- Sits between a robot's elbow and the reducer that rolls its forearm. It sets their distance and keeps them on one axis.
- Elbow side: flat face with a 40 mm bore through an 8 mm wall.
- Reducer side: a 65 mm foot with a 40 mm spigot, 2.5 mm long. Eight M4 threads and, midway between two of them, a 4 mm dowel on a 54 mm circle; the screws come from inside the elbow.
- A hollow shaft, 31 mm across and turning at up to 5,000 rpm, passes through the middle. The collar of its pulley, 35 mm across, starts 3 mm inside the elbow's face.
- The forearm's end, about 96 mm across, turns 8 mm in front of the elbow's face. It holds a shaft seal of 85 mm outside diameter that should be shielded from direct spray.
- The joint's zero must be readable from outside with a gauge that has two 3 mm pins. One enters a hole on top of the forearm, a quarter turn from the dowel; the other needs its hole in line with that one.
- Loads: 178 N m bending, 44 N m twist. Coolant mist.
- 1,200 a year.

Both neighbours have a 40 mm fit, one a bore and one a spigot. The ring therefore carries a 3 mm spigot on its back and a 3 mm deep recess in its front. It is turned from aluminium 6061-T6 and nickel plated.

It is 7 mm thick, which leaves 1 mm to the turning forearm. At 92 mm across it covers the 85 mm seal, so spray meets a narrow gap first. The ring's own two joints are open to the mist as well, and between bare metal faces coolant would creep past the screws into the elbow. Both faces therefore get a thin bead of flange sealant outside the screws when the ring is fitted. The reducer's foot leaves only about 3 mm for it there, so that bead is laid close to the screw holes and kept off the shaft seal.

The M4 screws pass straight through ring and elbow wall into the reducer, so the ring needs no threads of its own. Bending loads the worst screw with 4 × 178 / (8 × 0.054) = 1.6 kN, within an M4's preload of about 4 kN. A reamed hole on the same circle takes the dowel.

The 36 mm bore clears the spinning shaft by 2.5 mm all round, and the pulley's collar, which starts level with the spigot's end, by 0.5 mm. A 3 mm hole in the rim is the zero mark.

The part in CadQuery (millimetres):

```python
"""J4 ring; J4 is the joint that rolls the forearm. Origin: the elbow's face, on the joint's axis; z points to the reducer, y up."""

import math
import cadquery as cq

CLEARANCE = 4.5
DOWEL = 4  # the pin that clocks a circle of such screws
PLAY = 0.03
UNDER = 0.02
LEAD_IN = 0.5
BOLT_COUNT, BOLT_PCD = 8, 54
PILOT, SHAFT = 40, 31
SPIGOT = 2.5
MARK_D = 3
MARK_DEEP = 4
J4_RING_D, J4_RING = 92, 7
DRILL_POINT = 140


def j4_ring():
    """Both flat faces are fitted with flange sealant outside the screws."""
    c, bore = LEAD_IN, SHAFT / 2 + 2.5
    outer, pilot, spigot = J4_RING_D / 2, PILOT / 2, (PILOT - PLAY) / 2
    floor = J4_RING - SPIGOT - 0.5
    profile = [
        (bore + 0.3, -3), (spigot - c, -3), (spigot, -3 + c), (spigot, 0),
        (outer - c, 0), (outer, c), (outer, J4_RING - 1), (outer - 1, J4_RING),
        (pilot + c, J4_RING), (pilot, J4_RING - c), (pilot, floor),
        (bore + c, floor), (bore, floor - c), (bore, -3 + 0.3),
    ]
    ring = cq.Workplane("XZ").polyline(profile).close().revolve(360, (0, 0), (0, 1))

    # reducer screws
    screws = (
        cq.Workplane("XY", origin=(0, 0, -1))
        .polarArray(BOLT_PCD / 2, 180 / BOLT_COUNT, 360, BOLT_COUNT)
        .circle(CLEARANCE / 2)
        .extrude(J4_RING + 2)
    )

    # reducer dowel
    dowel = (
        cq.Workplane("XY", origin=(BOLT_PCD / 2, 0, -1))
        .circle((DOWEL - UNDER) / 2)
        .extrude(J4_RING + 2)
    )

    # J4 zero mark
    r, bottom = MARK_D / 2, outer - MARK_DEEP
    point = r / math.tan(math.radians(DRILL_POINT / 2))
    mark = (
        cq.Workplane("XY", origin=(0, 0, J4_RING / 2))
        .polyline([(0, bottom - point), (r, bottom), (r, outer + 0.2), (0, outer + 0.2)])
        .close()
        .revolve(360, (0, 0), (0, 1))
    )

    return ring.cut(screws).cut(dowel).cut(mark)


result = j4_ring()
```
